Hirers put this spraying drone down on banks, stubble and gravel. Two of these runners are all that touches the ground.

- Each runner joins two feet 120 mm apart, set evenly about its middle. The feet have saddles for a round bar of 18 mm.
- An M4 cap screw, head 7 mm across, goes up through the runner into each foot. It mustn't touch the ground.
- Inserts 15.8 mm across can be bonded inside under the feet, and end caps with 15.8 mm spigots close the runner.
- The machine weighs up to 150 N. Its centre of mass is up to 370 mm above the ground, midway between the feet. It must not tip lengthwise on a 25° slope.
- In a tilted landing, half the weight can come on one end.
- 300 a year.

Tipping sets the length. On 25° the runner must reach 370 × tan 25° = 173 mm each way from the middle. At 430 mm long it reaches 215 mm, good for 30°.

The saddles fix 18 mm outside and the inserts ask for a 16 mm bore, so the stock is 18 × 1 mm tube. 75 N on one end, 155 mm from the nearer foot, makes 11.6 N m. The screw holes lie in the top and bottom walls, where bending is worst, and leave a section of roughly 118 mm³: about 100 MPa, before counting the insert. 7075 takes that easily.

At each foot the top wall has a 4.5 mm hole for the screw's shank and the bottom wall an 8 mm one, which lets the head pass inside and seat on the insert, clear of the ground. The tube is sawn square and drilled at two places.

CAD program (CadQuery, mm):

```python
"""Skid. It runs along z from the middle of one sawn end; +x points to the feet, -x to the ground."""

import cadquery as cq

CLEAR = {3: 3.4, 4: 4.5}
TUBE_WALL = 1
SKID_D = 18
SKID_L = 430
LEG_Y = 60
INSERT_BORE = 8


def tube(d, length):
    return cq.Workplane("XY").circle(d / 2).circle(d / 2 - TUBE_WALL).extrude(length)


def holes(d, depth):
    return (
        cq.Workplane("YZ", origin=(0, 0, SKID_L / 2))
        .pushPoints([(0, s * LEG_Y) for s in (1, -1)])
        .circle(d / 2)
        .extrude(depth)
    )


skid = (
    tube(SKID_D, SKID_L)
    .cut(holes(CLEAR[4], SKID_D))
    .cut(holes(INSERT_BORE, -SKID_D))
)

result = skid
```
